The cylinder that squeezes a fuel nozzle's lever has to be held beside the handle, from a plate on one side only.

Datum: the cylinder's front face and axis.
- Cylinder: 29 mm square, with four M4 threads on an 18 mm square and a 10 mm nose 1 mm high. A 12 mm pusher comes out along the axis.
- Supporting plate: its face is 26 mm to one side of the axis. It is 8 mm thick and has two holes for M4 screws, 20 mm apart, evenly about the axis and 5 mm ahead of the datum.
- The nozzle's lever guard begins 13 mm ahead of the datum.
- Force: 121 N along the axis, at every fill.
- 100 a year; petrol splash.

Only 13 mm lies between cylinder and guard, so the bracket is a flat 10 mm plate across the cylinder's face. That leaves 3 mm to the guard, too little for cap heads on M4, so the cylinder's four screws are countersunk.

The end of the plate is threaded for the two side screws. The 121 N acts 26 mm from that end and tries to tip it about its edge, 5 mm from the screws: 121 × 26 / 5 / 2 = 315 N for each M4, which is light. The 36 mm width keeps metal outside both threads.

A 13 mm hole clears the nose and the pusher. The free corners are rounded at 6 mm. The shape needs only milling from 6061 plate and drilling.

The part in FreeCAD (millimetres):

```python
"""Trigger bracket. The cylinder's front face lies on y = -94; its axis runs through x = 0, z = -95, and +Y is ahead."""

import math
import FreeCAD as App
import Part
from FreeCAD import Vector

X, Y = Vector(1, 0, 0), Vector(0, 1, 0)
PITCH = {4: 0.7}
CLEAR = {4: 4.5}

SLIDE_FAR = -39.5
NOZZLE_AT = Vector(-13.5, -188, 447)
HANGER_T = 8
TRIGGER_Z = -95
TRIGGER_Y = -84
TRIGGER_T = 10
HANGER_X = SLIDE_FAR - NOZZLE_AT.x  # the supporting plate's face; the plate is HANGER_T thick


def tapped(at, along, m, length):
    """A blind tapped hole, its thread at the major diameter."""
    pitch = PITCH[m]
    r = round((m - pitch) * 20) / 40
    depth = length + 3 * pitch
    return [
        Part.makeCylinder(m / 2, length + 0.5, at - along * 0.5, along),
        Part.makeCylinder(r, depth - length, at + along * length, along),
        Part.makeCone(r, 0, 0.6 * r, at + along * depth, along),
    ]


def countersunk(at, along, m, depth, recess):
    """A clearance hole for a countersunk screw; recess: how deep the head sits."""
    r = CLEAR[m] / 2
    sink = 2.24 * m + 2 * recess  # countersink's diameter
    seat = sink / 2 - r
    return [
        Part.makeCone(sink / 2 + 0.5, r, seat + 0.5, at - along * 0.5, along),
        Part.makeCylinder(r, depth + 1 - seat, at + along * seat, along),
    ]


def bracket_holes():
    cutters = []
    thread = math.ceil(16 - HANGER_T + 2 * PITCH[4])
    for z in (-10, 10):
        cutters += tapped(Vector(HANGER_X, TRIGGER_Y - TRIGGER_T / 2, TRIGGER_Z + z), X, 4, thread)
    for x in (-9, 9):
        for z in (-9, 9):
            cutters += countersunk(Vector(x, TRIGGER_Y, TRIGGER_Z + z), -Y, 4, TRIGGER_T, 0.1)
    cutters.append(Part.makeCylinder(13 / 2, TRIGGER_T + 2, Vector(0, TRIGGER_Y + 1, TRIGGER_Z), -Y))
    return cutters


def corner_edges(shape, x):
    """The edges along Y at this x."""
    return [e for e in shape.Edges
            if abs(e.CenterOfMass.x - x) < 0.01 and abs(e.CenterOfMass.y - (TRIGGER_Y - TRIGGER_T / 2)) < 0.01
            and abs(e.Length - TRIGGER_T) < 0.01]


def make_trigger_bracket():
    bracket = Part.makeBox(18 - HANGER_X, TRIGGER_T, 36, Vector(HANGER_X, TRIGGER_Y - TRIGGER_T, TRIGGER_Z - 18))
    bracket = bracket.makeChamfer(0.5, corner_edges(bracket, HANGER_X))
    bracket = bracket.makeFillet(6, corner_edges(bracket, 18))
    return bracket.cut(bracket_holes())


result = make_trigger_bracket()
Part.show(result)
```
